A crane must be able to pick up a warehouse robot of 185 kg, tote included, by an M16 pin at the middle of its top. The part wanted spans the robot's top frame, a 12 mm aluminium ring with M8 threads at ±218 mm along the span and ±52 mm across, and holds the pin's shoulder 76 mm above the frame, where a 3 mm plastic charging plate also rests. That plate is fixed by M4 screws at ±24 mm on the span's centre line and by M4 spacers at ±66 mm along the span and ±31 mm across. A lid closes over the ends, 78 mm above the frame and 500 mm wide inside, and 500 robots are built a year.

The pin's seat is far above the frame and the span is long, so a hat section fits: feet on the frame, two walls, and a crown for pin and charging plate. It is extruded in 6063-T6 and cut to 470 mm, which ends inside the lid.

The section is 76 mm high, so the pin's shoulder and the charging plate both rest on its crown. The crown is 8 mm thick, enough for M4 threads and for the M16 nut below. The walls are 4 mm, and the feet 6 mm thick and wide enough for the M8 heads.

The crane's pull of 1,815 N bends the beam with 1,815 x 0.436 / 4 = 198 Nm. With a section modulus of about 27,000 mm³ at the feet, that is 7 MPa. Under the pin the crown also bends between the walls: 1,815 x 0.072 / 4 = 33 Nm on a strip of about 55 x 8 mm, or 56 MPa. The height is set by the plate, not by strength, and leaves ample reserve for a jerk of the crane.

The part in OpenSCAD (millimetres):

```openscad
// Lifting beam.

$fn = 96;
eps = 0.01;

BOTH = [-1, 1];
// ISO 273 medium, but closer for the M16 pin
CLEARANCE_M8 = 9;
CLEARANCE_M16 = 16.5;
THREAD_M4 = 4;

function corners(x, y) = [for (a = BOTH, b = BOTH) [a * x, b * y]];

// The whole outline from its right half.
function symmetric(half) = concat(
    half,
    [for (i = [len(half) - 1 : -1 : 0]) [-half[i][0], half[i][1], half[i][2]]]
);

CHARGE_SCREWS = corners(66, 31);
WELL_SCREW_X = 24;
BEAM_L = 470;
BEAM_H = 76;
BEAM_CROWN = 8;
BEAM_FOOT = 6;
BEAM_SCREWS = corners(218, 52);
BEAM_SECTION = [
    [36, BEAM_H - BEAM_CROWN, 3],
    [36, 0, 1],
    [62, 0, 1],
    [62, BEAM_FOOT, 1],
    [40, BEAM_FOOT, 3],
    [40, BEAM_H, 3]
];

function xy(p) = [p[0], p[1]];
function direction(from, to) = (to - from) / norm(to - from);

// The arc that rounds a square corner p between its neighbours a and b.
function corner_arc(a, p, b, r, steps = $fn / 4) =
    let (u = direction(p, a), v = direction(p, b))
    [for (i = [0 : steps])
        let (t = 90 * i / steps)
        p + r * (u * (1 - sin(t)) + v * (1 - cos(t)))];

// A closed outline through [x, y, corner radius], with square corners.
module outline(points) {
    n = len(points);
    polygon([
        for (i = [0 : n - 1])
            each corner_arc(
                xy(points[(i + n - 1) % n]),
                xy(points[i]),
                xy(points[(i + 1) % n]),
                points[i][2]
            )
    ]);
}

// A hole down through a wall whose top face is at height top.
module drill(at, top, d, depth) {
    translate([at[0], at[1], top - depth - eps])
        cylinder(d = d, h = depth + 2 * eps);
}

module beam() {
    difference() {
        rotate([90, 0, 90])
            linear_extrude(BEAM_L, center = true)
                outline(symmetric(BEAM_SECTION));

        for (p = BEAM_SCREWS)
            drill(p, BEAM_FOOT, CLEARANCE_M8, BEAM_FOOT);

        drill([0, 0], BEAM_H, CLEARANCE_M16, BEAM_CROWN);

        for (p = concat([for (s = BOTH) [s * WELL_SCREW_X, 0]], CHARGE_SCREWS))
            drill(p, BEAM_H, THREAD_M4, BEAM_CROWN);
    }
}

beam();
```
